In an outer-rotor motor, 42 magnets face inward round the stator. This part holds them, closes their magnetic circuit and passes the torque to the machine's carrier.

Datum: the motor's axis, and the end plane of the magnets, z = 0.

- Magnets: 10 mm long (z = 0 to 10), 5 mm wide, 1.5 mm thick, edges rounded 0.25 mm. Their flat outer faces lie 42.5 mm from the axis. Leave 0.03 mm or more at the tightest point for any finish and glue.
- At least 17.5 µWb passes from each magnet to each neighbour.
- The carrier joins from the far end and is made to suit. It may lie flat on that end.
- Stator windings reach z = 12.3 and must clear the carrier by 1 mm.
- Torque 3.0 N m; speed 3,300 rpm; housing bore 100 mm.
- Mass at most 70 g.
- Loose, it bears 80 N across its diameter without set.
- It is stored unmounted, so it must not rust. 5,000 a year.

The part has to conduct flux and stay round, so it is a plain ring of S355 steel, turned from tube. Bore and outside are cut in one chucking, which keeps the wall even.

The magnets' rounded corners reach 42.56 mm from the axis. A bore of 85.2 mm leaves 0.04 mm there and 0.1 mm at mid-face. The same bore runs straight through, so the carrier needs no separate seat.

The wall is 1.9 mm. Flux is 17.5 µWb / 19 mm² = 0.9 T before leakage, and 80 N gives 0.318 × 80 × 43.55 / 8.4 = 132 MPa. A 1.0 mm wall would reach about 470 MPa, above the yield of 355. The outside becomes 89 mm and the mass 57 g.

A height of 14 mm leaves a 4 mm band beyond the magnets, where the carrier is bonded in, and 1.7 mm between a flat carrier and the windings. The band's glue sees 70 N over about 990 mm², or 0.07 MPa.

All rims have 0.3 mm chamfers. Black e-coat keeps off rust.

The model, in CadQuery:

```python
"""Rotor ring. The back iron, which closes the flux from each magnet to its neighbours."""

import cadquery as cq

RING_D = 89
RING_BORE = 85.2  # leaves 0.04 to 0.1 for coat and glue; the band over the magnets takes the spigot of the host's carrier
RING_H = 14  # until the carrier is bonded in, the ring bears a squeeze of 130 N at 0.6 of yield
RING_CHAMFER = 0.3

ring = (
    cq.Workplane("XY")
    .circle(RING_D / 2)
    .circle(RING_BORE / 2)
    .extrude(RING_H)
    .edges("%CIRCLE")
    .chamfer(RING_CHAMFER)
)

result = ring
```
